One of two upright beams, fore and aft, that carry a 600 kg carrier robot's chassis. 2,000 a year; indoors, some splashes.

Positions are from the robot's middle, heights from the ground:
- Floor plate: top at 34 mm.
- Front caster pad: 375 ahead, top at 93; supports the beam. Its caster well is 128 across.
- Rocker axle sleeve, 34 diameter: 245 behind, height 76; supports the beam.
- Rear caster pad: 375 behind, rises to 107.
- Wheel motor, 86 across: passes through 55 behind, height 76, and moves 17 up and down.
- Two lift shafts, 28 diameter: 170 ahead and 215 behind, height 190. They come in from above with their levers already on. Together they press down with 3 kN, at worst all on one of them. The deck stands on the levers, 34 behind each shaft; the screw that turns them pulls on a cross wall between the beams, ahead of the wheel motor.
- Guide shelves, 48 wide: 270 ahead and 300 behind, underside at 212.5.
- Covers: underside at 172 beyond the shelves.
- Cables cross from side to side.
- Bearing plate on each lift shaft: four M5 screws, 56 apart fore and aft and 32 in height, and two 6 mm pins 56 apart, all centred on the shaft.
- Rocker's stop pin, M8: 125 behind, height 94.
- Electric units: M4 screws 294, 170, 150 and 50 ahead, height 130.

The beam has to stay stiff although a motor, two casters and two shafts cut into it. I use 5 mm S355, laser-cut, because every opening then comes in one cut, and weld it to the floor with two tabs that locate it.

The motor's opening is 108 wide and reaches 141 mm, at least 4 above the motor's highest point. That leaves a strip 71.5 deep under the top edge. With supports 375 ahead and 245 behind and all 3 kN on the front shaft's levers, 136 ahead, it bends there with 3,000 × 239/620 × 0.244 = 282 N m. Its modulus is 5 × 71.5²/6 = 4,260 mm³, so the stress is 66 MPa.

The shaft slots are 33 wide and open at the top, so the finished shafts drop in. The front caster's arch ends at 93 and rests on the pad. The rear one ends at 124, clear of the moving pad. Beyond the shelves the top edge steps down to 168, under the covers. Two of the five rounded windows and a 22 mm hole let cables through. Holes for bearing plates and electric units are drilled after welding.

CAD program (build123d, mm):

```python
"""Side web. Drawn flat: x runs aft and y up."""

from build123d import *

SIDES = (1, -1)
GROUND = 30
HOUSING_MID = 15
HOUSING_T = 1.5
HOUSING_Z = 219
FLOOR_T = 4
WEB_T = 5
WEB_END = 458
WEB_LOW = 168
FLOOR_Z = GROUND + FLOOR_T
SHELF_Z = HOUSING_Z - HOUSING_T
WEB_TOP = SHELF_Z - WEB_T
SHELF_W = 48
WEB_TABS, TAB_L = (-200, 240), 30
WEB_WINDOWS = ((-300, -190, 46, 92), (-160, -48, 46, 92), (-118, -44, 158, 194), (142, 212, 50, 140), (116, 160, 162, 194))
REAR_RUN_Y = 288
REAR_RUN_Z = 50
REAR_RUN_D = 22
AXLE_Y = 55
WHEEL_D = 152
AXLE_Z = WHEEL_D / 2
CASTER_Y = 375
CASTER_H = 84
CASTER_WELL = 128
PAD_T = 8
TUB_T = 1
PIVOT_Y = 245
BOSS_D = 34
BUFFER_ARM = 120
BUFFER_RISE = 18
SHAFT_Y = (-170, 215)
SHAFT_AXIS_Z = 190
WELD_PLAY = 0.4
SHAFT_PLATE_HOLES = (56, 32)
SPRING_PIN = 6
SHAFT_PLATE_PINS = [(s * SHAFT_PLATE_HOLES[0] / 2, 0) for s in SIDES]
GUIDE_SPAN = 570
GUIDE_Y = [HOUSING_MID - GUIDE_SPAN / 2, HOUSING_MID + GUIDE_SPAN / 2]
WEB_UNIT_AT = (-232, 130)
WEB_UNIT_HOLES = 124
BUFFER_MODULE_AT = (-100, 130)
BUFFER_MODULE_HOLES = 100


def grid(across, along):
    return [(sx * across / 2, sy * along / 2) for sx in SIDES for sy in SIDES]


def outline(points, radius=0):
    """A polygon with all its corners rounded."""
    with BuildSketch() as sketch:
        with BuildLine():
            Polyline(*points, close=True)
        make_face()
        if radius:
            fillet(sketch.vertices(), radius)
    return sketch.sketch


def turned(profile):
    """A solid of revolution about z from (radius, z) corners."""
    with BuildPart() as solid:
        with BuildSketch(Plane.XZ):
            add(outline(profile))
        revolve(axis=Axis.Z)
    return solid.part


def oblong(width, height, radius=0, at=(0, 0)):
    with BuildSketch() as sketch:
        with Locations(at):
            if 2 * radius >= height:
                SlotOverall(width, height)
            elif radius:
                RectangleRounded(width, height, radius)
            else:
                Rectangle(width, height)
    return sketch.sketch


def drill(places, diameter, depth, sink=0, point=False):
    """Holes in the piece that is being built, each going in along the -z of its place."""
    r = diameter / 2
    mouth = [(sink / 2, 0), (r, r - sink / 2)] if sink else [(r, 0)]
    tool = turned([(0, 0), *mouth, (r, -depth), (0, -depth - 0.6 * r * point)])
    add([place * tool for place in places], mode=Mode.SUBTRACT)


def on_top(points, z):
    return [Pos(x, y, z) for x, y in points]


WEB_UNIT_SCREWS = [(WEB_UNIT_AT[0] + s * WEB_UNIT_HOLES / 2, WEB_UNIT_AT[1]) for s in SIDES]
BUFFER_MODULE_SCREWS = [(BUFFER_MODULE_AT[0] + s * BUFFER_MODULE_HOLES / 2, BUFFER_MODULE_AT[1]) for s in SIDES]
DRIVE_BAY = 108
BUFFER_AT = (PIVOT_Y - BUFFER_ARM, AXLE_Z + BUFFER_RISE)

front, rear = GUIDE_Y[0] - SHELF_W / 2, GUIDE_Y[1] + SHELF_W / 2
edge = [(-WEB_END, FLOOR_Z), (WEB_END, FLOOR_Z), (WEB_END, WEB_LOW - 14), (WEB_END - 14, WEB_LOW), (rear, WEB_LOW), (rear, WEB_TOP),
        (front, WEB_TOP), (front, WEB_LOW), (14 - WEB_END, WEB_LOW), (-WEB_END, WEB_LOW - 14)]
with BuildPart() as web:
    with BuildSketch():
        add(outline(edge))
        add([oblong(TAB_L, 2 * FLOOR_T - 1, at=(y, FLOOR_Z)) for y in WEB_TABS])
        for y, width, top in ((-CASTER_Y, CASTER_WELL + 4, CASTER_H + TUB_T + PAD_T), (CASTER_Y, CASTER_WELL + 4, 124), (AXLE_Y, DRIVE_BAY, 141)):
            add(oblong(width, 2 * top, 10, at=(y, 0)), mode=Mode.SUBTRACT)
        add([oblong(y1 - y0, z1 - z0, 8, at=((y0 + y1) / 2, (z0 + z1) / 2)) for y0, y1, z0, z1 in WEB_WINDOWS], mode=Mode.SUBTRACT)
        with Locations(*[(y, WEB_TOP) for y in SHAFT_Y]):  # the cross shafts drop in from above
            SlotCenterToCenter(2 * (WEB_TOP - SHAFT_AXIS_Z), 33, rotation=90, mode=Mode.SUBTRACT)
    extrude(amount=WEB_T)
    drill([Pos(PIVOT_Y, AXLE_Z, WEB_T)], BOSS_D + WELD_PLAY, WEB_T)
    drill([Pos(REAR_RUN_Y, REAR_RUN_Z, WEB_T)], REAR_RUN_D, WEB_T)
    drill(on_top(WEB_UNIT_SCREWS + BUFFER_MODULE_SCREWS, WEB_T), 4, WEB_T)
    drill([Pos(*BUFFER_AT, WEB_T)], 8.4, WEB_T)
    drill(on_top([(y + u, SHAFT_AXIS_Z + v) for y in SHAFT_Y for u, v in grid(*SHAFT_PLATE_HOLES)], WEB_T), 5, WEB_T)
    drill(on_top([(y + u, SHAFT_AXIS_Z + v) for y in SHAFT_Y for u, v in SHAFT_PLATE_PINS], WEB_T), SPRING_PIN, WEB_T)

result = web.part
```
